The battery of a 7-inch quadcopter rides on this plate, which also closes the frame from above. Datum: the board stack's centre, x to the nose.

- Eight M3 standoffs, 5 mm across, carry it at (73, ±11), (43, ±10), (-33, ±9.5) and (-77, ±9.5).
- Two upright 2 mm camera plates end in tabs 9.6 mm long at (58, ±10.6); the plate must locate and clamp them.
- The battery weighs 650 g and is held by 20 mm straps. In a full-throttle climb it presses with 36 N.
- Battery leads come up behind x = -40, the camera's cable near x = 49.
- The camera sits between its plates and looks forward and up, by 20° or more.
- An aerial leaves at the tail's centre and needs tying.

It flies outdoors and lands upside down now and then. Make 5,000 a year, as light as the load allows.

The longest free span is 76 mm, between the standoffs at x = -33 and 43. Taken as a point load in the middle, 36 N gives 684 N·mm. I use 2 mm carbon laminate, routed and drilled. With about 22 mm of width left at the weakest section, the stress is 684 / 14.7 = 47 MPa and the sag about 0.4 mm.

The plate is 36 mm wide under the battery and about 27 to 30 mm over the end standoffs. Three cross-ribbed windows take out mass along the centre.

Strap slots are 2.3 mm wide, in pairs 36 and 22 mm long, so a 20 mm strap fits either. A tapered slot passes the battery leads, and a 6.3 × 9.2 mm hole the camera's cable.

At the nose, a 14 mm wide notch sets the edge back by 13 mm, out of the camera's upward view. The tail has a notch and two tie slots for the aerial. Camera tabs drop into 9.65 × 2.1 mm slots with relieved corners.

The model, in CadQuery:

```python
"""Top plate."""

import math
import cadquery as cq

PLATE_T = 2.0
M3_CLEAR = 3.2
LEAD_IN = 0.3  # under the screw heads
LONG_POSTS = [(73, 11), (43, 10)]
SHORT_POSTS = [(-33, 9.5), (-77, 9.5)]
TAB_PLAY = 0.05  # lengthwise, between faces that the finish pass cuts
SHEET_PLAY = 0.1  # across, for sheet that is within 0.08 of its thickness
TAB_SLOT_W = PLATE_T + SHEET_PLAY
SLOT_W = 2.3
RELIEF_D = 1.8  # corner reliefs are wide enough for the one cutter that routs the whole plate
WINDOW_R, RIB_W = 0.9, 1.5
CAMERA_W, CAMERA_PLAY = 19.0, 0.2
CAMERA_X = (LONG_POSTS[0][0] + LONG_POSTS[1][0]) / 2
CAMERA_Y = (CAMERA_W + CAMERA_PLAY + PLATE_T) / 2
CAMERA_TAB = 9.6
TAIL_Y = 13.5
NOSE_Y = 14.0
BELLY_Y = 18.0
TAIL = [(-72.3, 3.4, 3.2), (-81.3, 3.4, 0.8), (-80.6, TAIL_Y, 4)]
NOSE = [(69.5, NOSE_Y, 2), (71.5, 15, 3), (76.6, 15, 3.8)]
TOP_OUTLINE = [*TAIL, (-28.5, TAIL_Y, 20), (-21, BELLY_Y, 8), (21, BELLY_Y, 8), (29, NOSE_Y, 20), *NOSE, (77.4, 7, 0.8), (64, 7, 4)]
TOP_WINDOWS = [(-29, -22.3, -15.6, 42, 4.4, 6.7), (-7.3, 0, 7.3, 37, 5.9, 5.9), (15, 26.6, 37, 25.5, 6, 3.9)]
STRAP_SLOTS = [(0.9, 12, 36), (-55.8, 8.5, 22)]
TIE_SLOT, TIE_W = (-77.3, 5.5, 4.6), 2.0
LEAD_SLOT = [(-66.2, 2.1, 2), (-40.7, 3.1, 2)]  # battery lead; a single slot, as the corners (x, y, radius) of its left half
CABLE_HOLE_X, CABLE_HOLE = 49, (6.3, 9.2, 2)


def both_sides(places):
    return [(x, side * y) for x, y in places for side in (1, -1)]


def rounded(corners):
    """A solid as thick as the plate, from corners (x, y, radius)."""
    points = [cq.Vector(x, y, 0) for x, y, _ in corners]
    outline = cq.Workplane("XY")
    for i, corner in enumerate(points):
        radius = corners[i][2]
        back = (points[i - 1] - corner).normalized()
        ahead = (points[(i + 1) % len(points)] - corner).normalized()
        half_angle = back.getAngle(ahead) / 2
        reach = radius / math.tan(half_angle)
        start = corner + back * reach
        middle = corner + (back + ahead).normalized() * (radius / math.sin(half_angle) - radius)
        end = corner + ahead * reach
        outline = outline.lineTo(start.x, start.y) if i else outline.moveTo(start.x, start.y)
        outline = outline.threePointArc((middle.x, middle.y), (end.x, end.y))
    return outline.close().extrude(PLATE_T)


def symmetric(half):
    """A solid from the corners of its left half."""
    return rounded([(x, -y, r) for x, y, r in half] + half[::-1])


def cross_window(rear, cross, front, angle, rear_half, front_half):
    """Four triangular openings between two crossing ribs."""
    slope = math.tan(math.radians(angle))
    lift = RIB_W / 2 / math.cos(math.radians(angle))
    side = rounded([(cross, lift, WINDOW_R), (cross + (front_half - lift) / slope, front_half, WINDOW_R), (cross - (rear_half - lift) / slope, rear_half, WINDOW_R)])
    window = side.union(side.mirror("XZ"))
    for end, way in ((rear, -1), (front, 1)):
        half = abs(end - cross) * slope - lift
        window = window.union(rounded([(cross + way * lift / slope, 0, WINDOW_R), (end, -way * half, WINDOW_R), (end, way * half, WINDOW_R)]))
    return window


plate = symmetric(TOP_OUTLINE)
for window in TOP_WINDOWS:
    plate = plate.cut(cross_window(*window))
plate = plate.cut(symmetric(LEAD_SLOT))

slots = cq.Workplane("XY")
for x, y, length in STRAP_SLOTS:
    plate = plate.cut(slots.pushPoints(both_sides([(x, y)])).slot2D(length, SLOT_W).extrude(PLATE_T))
plate = plate.cut(
    cq.Workplane("XY").pushPoints(both_sides([TIE_SLOT[:2]])).slot2D(TIE_SLOT[2], TIE_W).extrude(PLATE_T)
)

cable_hole = (
    cq.Workplane("XY")
    .center(CABLE_HOLE_X, 0)
    .rect(*CABLE_HOLE[:2])
    .extrude(PLATE_T)
    .edges("|Z")
    .fillet(CABLE_HOLE[2])
)
plate = plate.cut(cable_hole)

# slots for the camera tabs, with their corners relieved
relief_gap = CAMERA_TAB + TAB_PLAY - RELIEF_D
relief_places = [(CAMERA_X + end * relief_gap / 2, CAMERA_Y) for end in (-1, 1)]
camera_slots = (
    cq.Workplane("XY")
    .pushPoints(both_sides([(CAMERA_X, CAMERA_Y)]))
    .rect(relief_gap, TAB_SLOT_W)
    .extrude(PLATE_T)
)
camera_reliefs = (
    cq.Workplane("XY")
    .pushPoints(both_sides(relief_places))
    .slot2D(PLATE_T + RELIEF_D, RELIEF_D, 90)
    .extrude(PLATE_T)
)
plate = plate.cut(camera_slots).cut(camera_reliefs)

result = (
    plate.faces(">Z")
    .workplane(origin=(0, 0, PLATE_T))
    .pushPoints(both_sides(LONG_POSTS + SHORT_POSTS))
    .cskHole(M3_CLEAR, M3_CLEAR + 2 * LEAD_IN, 90)
)
```
